This wall closes the grip end of the chassis in a hydrogen power station. It joins the tray below to the cover plate above. Datum: the tray's top face at mid-width, on the wall's outer face; X toward the latch side, Z up.

The cover's underside is at Z 207, and the tray is 450 mm wide inside. Both are screwed to you with M4, at X −195, 0 and 195, 11 mm inboard. Two rails under the cover, 14 mm wide and 12 high, butt against your inner face; their M4 end threads are at X ±217, Z 199.5.

A relief pipe, 8 mm across, passes through near X −104, Z 33. It arrives brazed to an elbow 20 mm across and 25 long, which must pass too. The elbow's M12 neck then enters from outside at X 150, Z 33, and is nutted inside. A blow-off pushes there with about 35 N, by estimate. Dry, −10 to 40 °C; 1,200 a year.

At 1,200 a year a folded sheet needs no dies, so the wall is laser-cut from 1.5 mm 5052-H32, which folds well, and bent to a channel.

It is 446 mm wide, 2 mm clear of the tray's sides, and 207 mm high. The two 20 mm flanges point inward. They give tray and cover a face to be screwed to, and stiffen the thin wall. Their 5.4 mm holes take M4 clinch nuts, since 1.5 mm of aluminium is too thin for a good thread.

At both top corners the flange is cut away over 16.5 mm, because the rails end there against the wall. A 4.5 mm hole behind each rail takes its end screw.

The relief pipe's window is 36 × 24 mm: wide enough for the 25 mm elbow and 4 mm higher than its 20 mm. The elbow's neck sits in a 12.3 mm hole. Its shoulder bears on the outer face, so the blow-off's inward push goes straight into the sheet.

The model, in FreeCAD:

```python
"""Head bulkhead. At the grip end; the relief pipe passes its window, and it takes the nozzle's thrust.

The origin is the brief's datum, but X runs away from the latch side, so the brief's X changes sign here; Y runs inward.
"""

import FreeCAD as App
import Part
from FreeCAD import Vector

UP = Vector(0, 0, 1)
FORE = Vector(0, 1, 0)
SIDES = (-1, 1)
CLEAR = {3: 3.4, 4: 4.5, 5: 5.5, 6: 6.4}
CLINCH = {3: (4.2, 6.3, 1.5), 4: (5.4, 7.9, 2), 5: (6.4, 8.7, 2)}  # shank, body, high
VENT_HOLE = 12.3
SHEET, PLATE = 1.5, 2
FLANGE, FLANGE_HOLE = 20, 11
TRAY_Z = -215
TRAY_HALF = 227
FLOOR = TRAY_Z + PLATE
DECK_Z = -6
BAY_H = DECK_Z - FLOOR
FRAME_HALF = TRAY_HALF - 2 * PLATE
RAIL_W = 8
RAIL_LEDGE = 6
RAIL_X = FRAME_HALF - RAIL_W / 2 - 2
BULKHEAD_SCREW_X = (-195, 0, 195)
RAIL_END_Z = -7.5
TANK_X = -108
PIPE_D = 8
NOZZLE_X = 150
PIPE_Z = -180
PIPE_WINDOW = (36, 24)


def pegs(points, way, d, length):
    """Round bars that start at the points and run that way."""
    return [Part.makeCylinder(d / 2, length, Vector(*p), way) for p in points]


def drill(shape, points, way, d, depth):
    return shape.cut(pegs(points, way, d, depth))


def channel(length):
    """The wall's C section, with its back on the XZ plane."""
    corners = [
        (FLANGE, 0),
        (0, 0),
        (0, BAY_H),
        (FLANGE, BAY_H),
        (FLANGE, BAY_H - SHEET),
        (SHEET, BAY_H - SHEET),
        (SHEET, SHEET),
        (FLANGE, SHEET),
    ]
    points = [Vector(-length / 2, y, z) for y, z in corners]
    section = Part.Face(Part.makePolygon(points + points[:1]))
    solid = section.extrude(Vector(length, 0, 0))
    # inside of the bends, then outside
    for y, radius in ((SHEET, SHEET), (0, 2 * SHEET)):
        bends = [e for e in solid.Edges
                 if abs(e.Length - length) < 1e-6 and abs(e.CenterOfMass.y - y) < 1e-6]
        solid = solid.makeFillet(radius, bends)
    return solid


def end_wall():
    wall = channel(2 * FRAME_HALF)
    # the top flange gives way to the rails
    width, length = RAIL_W + 2 * RAIL_LEDGE + 1, 2 * FLANGE + 2
    wall = wall.cut([
        Part.makeBox(width, length, 2 * SHEET,
                     Vector(s * RAIL_X - width / 2, -length / 2, BAY_H - 2 * SHEET))
        for s in SIDES
    ])
    flange_holes = [(x, FLANGE_HOLE, 0) for x in BULKHEAD_SCREW_X]
    wall = drill(wall, flange_holes, UP, CLINCH[4][0], BAY_H)
    return drill(wall, [(s * RAIL_X, 0, BAY_H + RAIL_END_Z) for s in SIDES], FORE, CLEAR[4], SHEET)


bulkhead = end_wall()
bulkhead = drill(bulkhead, [(-NOZZLE_X, 0, PIPE_Z - FLOOR)], FORE, VENT_HOLE, SHEET)

width, height = PIPE_WINDOW
window = Part.makeBox(width, SHEET, height,
                      Vector(-TANK_X - PIPE_D - width / 2, 0, PIPE_Z - FLOOR - height / 2))
window = window.makeFillet(4, [e for e in window.Edges if abs(e.Length - SHEET) < 1e-6])
bulkhead = bulkhead.cut(window)

result = bulkhead
Part.show(result)
```
